Structural plate of a round drive unit under a walker's foot. Datum: unit axis, underside z = 0.
- Above: six 8 mm posts on 43 mm radius from 30 degrees, 5 mm spigots, M3 screws from below. They carry the wearer.
- Below: four caster posts at (±60, ±25), 9.9 mm spigots. One may take 1260 N alone, up to 4 mm off its axis, at any step.
- Gearbox plates, M3 at x = -40, -22, 5, y = 36.5; M2.5 at x = -22, 14, y = 47.5; repeated half a turn round. Pull 2.1 kN.
- Swivel motors at (20.4, 35.3) and opposite, M1.6 screws 9 mm apart. A 9 mm collar turns on each shaft from z = 5 up.
- Slip ring, 22 mm, on the axis; three M2.5 on 17.5 mm radius.
- Skirt: M3 at (±55, ±46). Circuit board, underside at z = 6: M2.5 at (53.5, 38), (-24, 30), (9, 25) and opposite.
- Wheel housings rise above z = 0 beyond y = ±57.8. Surrounding ring: 77.9 mm radius, with a key 27.4 mm wide that reaches in to x = 73.5, midway between two casters.
- Motor, sensor and slip ring plugs pass upward.
- 120 a year; low mass.

The worst case is one caster with 1260 N. Its arm bends over the nearest post, whose edge is 19 mm inboard. With the load 4 mm outside the caster's axis, the moment there is 29 N m. A section 33 mm wide and 4 mm thick would see 330 MPa at every such step. At 5.2 mm it sees 195, about two fifths of 7075-T6's yield. Only the caster arms and two small pads under the remaining posts have that thickness; the rest is 4 mm.

The deck is milled from 6 mm plate. All steps face up, so one set-up does everything but the six countersinks below. The underside stays flat, as casters and gearboxes take their height from it.

The sides are cut off at y = ±51, clear of the wheel housings. Notches and windows let the plugs through and lighten the plate.

Sockets 5 mm wide and 1.5 mm deep centre the posts, so their screws needn't locate anything. The swivel motors' screw heads are sunk into the deck.

CAD program (build123d, mm):

```python
"""Deck, about the drive unit's axis. Its underside lies at z = 40 here, not at 0."""

import math
from build123d import *

SIDES = (1, -1)
CUT = Mode.SUBTRACT


def polar(r, angle):
    return r * math.cos(math.radians(angle)), r * math.sin(math.radians(angle))


def pitch_circle(r, count, start=0):
    return [polar(r, start + 360 * k / count) for k in range(count)]


def both_sides(*points):
    return [(x, side * y) for side in SIDES for x, y in points]


def half_turn(*points):
    return [(side * x, side * y) for side in SIDES for x, y in points]


CLEAR = {1.6: 1.8, 2: 2.1, 2.5: 2.9, 3: 3.4, 4: 4.5, 5: 5.5}
SINK = {2.2: 3.8, 3: 6.72, 4: 8.96}  # ISO 7050 and ISO 10642 heads
MODULE_R = 80
DECK_R, DECK_HALF, DECK_Z, DECK_TOP = 77.5, 51, 40, 44
ARM_TOP, PAD_CORNER = 45.2, 4  # the deck is thicker from the casters to behind the tier posts: 195 MPa across an arm whose caster carries 1260 N, 4 outside its axis
DECK_PADS = [[(27, -26), (31, -33), (90, -33), (90, 33), (31, 33), (27, 26)], [(-4.2, 38.8), (4.2, 38.8), (4.2, 65), (-4.2, 65)]]
TIER_POSTS = pitch_circle(43, 6, 30)
TIER_SPIGOT = 5
TIER_SOCKET = 1.5
SLIP_SCREWS = pitch_circle(17.5, 3, 90)
SKIRT_SCREWS = both_sides((55, 46), (-55, 46))
BOARD_SCREWS = half_turn((53.5, 38), (-24, 30), (9, 25))
NOTCH_HALF = 14  # between the deck's caster arms
DECK_NOTCH = [(47, -7), (59, -NOTCH_HALF), (90, -NOTCH_HALF), (90, NOTCH_HALF), (59, NOTCH_HALF), (47, 7)]  # wheel motor's plug
DECK_WINDOWS = [[(20, 6), (34, 6), (34, 13), (20, 13)],  # Hall sensors' plug
                [(-20, 20), (0, 20), (0, 34), (-20, 34)],  # slip ring's plug, with its latch toward the middle
                [(30, 36.5), (49.5, 36.5), (49.5, 65), (30, 65)],  # swivel motor's plug
                [(-49, 44), (-29, 44), (-29, 65), (-49, 65)],
                *[[(side * x, y) for x, y in ((59, 37), (68, 30), (71, 18), (90, 18), (90, 65), (59, 65))] for side in SIDES]]
PLATE_T = 5
MOTOR_PLATE_Y = 34
GEAR_PLATE_Y = 45
MOTOR_PLATE_SCREWS, GEAR_PLATE_SCREWS = (-40, -22, 5), (-22, 14)
MOTOR_PLATE_ROW = [(x, MOTOR_PLATE_Y + PLATE_T / 2) for x in MOTOR_PLATE_SCREWS]
GEAR_PLATE_ROW = [(x, GEAR_PLATE_Y + PLATE_T / 2) for x in GEAR_PLATE_SCREWS]
SWIVEL_MODULE, CENTRAL_TEETH, SWIVEL_TEETH, SWIVEL_ANGLE = 0.8, 85, 17, 60
SWIVEL_AT = polar(SWIVEL_MODULE * (CENTRAL_TEETH + SWIVEL_TEETH) / 2, SWIVEL_ANGLE)
SWIVEL_SCREWS = [(SWIVEL_AT[0] + dx, SWIVEL_AT[1]) for dx in (-4.5, 4.5)]  # N20 face: M1.6, 9 apart
SWIVEL_HEAD_D = 3.4
SWIVEL_HEAD_Z = 42.8
CASTER_X = 60
CASTER_Y = 25
CASTERS = both_sides((CASTER_X, CASTER_Y), (-CASTER_X, CASTER_Y))
CASTER_SPIGOT = 10


def block(x0, x1, y0, y1, z0, z1, mode=Mode.ADD):
    with Locations(((x0 + x1) / 2, (y0 + y1) / 2, (z0 + z1) / 2)):
        Box(abs(x1 - x0), abs(y1 - y0), abs(z1 - z0), mode=mode)


def bosses(d, points, z0, z1, mode=Mode.ADD):
    with Locations(*[(x, y, (z0 + z1) / 2) for x, y in points]):
        Cylinder(d / 2, abs(z1 - z0), mode=mode)


def countersinks(size, points, z, way=-1):
    r = SINK[size] / 2
    with Locations(*[Plane((x, y, z), z_dir=(0, 0, way)) for x, y in points]):
        Cone(r, size / 2, r - size / 2, align=(Align.CENTER, Align.CENTER, Align.MIN), mode=CUT)


def slab(sketch, z0, z1, mode=Mode.ADD, plane=Plane.XY):
    extrude(plane.offset(z0) * sketch, z1 - z0, dir=plane.z_dir, mode=mode)


def outline(points, radius=0, inside=()):
    """inside: the corners that a 10 mm cutter has to reach."""
    if sum(a[0] * b[1] - a[1] * b[0] for a, b in zip(points, points[1:] + points[:1])) < 0:
        points = points[::-1]
    with BuildSketch() as sketch:
        Polygon(*points, align=None)
        for corner in inside:
            fillet(sketch.vertices().sort_by_distance((*corner, 0))[0], 6)
        if radius:
            fillet([v for v in sketch.vertices() if any(math.dist((v.X, v.Y), p) < 0.001 for p in points)], radius)
    return sketch.sketch


DECK_HOLES = {CLEAR[2.5]: half_turn(*GEAR_PLATE_ROW), CLEAR[1.6]: half_turn(*SWIVEL_SCREWS), CLEAR[3]: TIER_POSTS + half_turn(*MOTOR_PLATE_ROW), 4.1: half_turn(SWIVEL_AT),
              CASTER_SPIGOT: CASTERS, 24: [(0, 0)], 11: half_turn((14, 17), (21, -3)), 9: half_turn((-12, 43.5))}
DECK_THREADS = {3: SKIRT_SCREWS, 2.5: SLIP_SCREWS + BOARD_SCREWS}

with BuildPart() as deck:
    bosses(2 * DECK_R, [(0, 0)], DECK_Z, DECK_TOP)
    for side in SIDES:
        for pad in DECK_PADS:
            slab(outline([(side * x, side * y) for x, y in pad], PAD_CORNER), DECK_TOP, ARM_TOP)
    bosses(2 * DECK_R, [(0, 0)], DECK_Z, ARM_TOP, Mode.INTERSECT)
    for side in SIDES:
        block(-DECK_R, DECK_R, side * DECK_HALF, side * MODULE_R, DECK_Z, ARM_TOP, CUT)
        slab(outline([(side * x, y) for x, y in DECK_NOTCH], 10), DECK_Z, ARM_TOP, CUT)
        for window in DECK_WINDOWS:
            slab(outline([(side * x, side * y) for x, y in window], 3), DECK_Z, ARM_TOP, CUT)
    for d, points in (*DECK_HOLES.items(), *DECK_THREADS.items()):
        bosses(d, points, DECK_Z, ARM_TOP, CUT)
    bosses(SWIVEL_HEAD_D, half_turn(*SWIVEL_SCREWS), SWIVEL_HEAD_Z, DECK_TOP, CUT)
    bosses(TIER_SPIGOT, TIER_POSTS, ARM_TOP - TIER_SOCKET, ARM_TOP, CUT)
    countersinks(3, TIER_POSTS, DECK_Z, 1)

result = deck.part
```
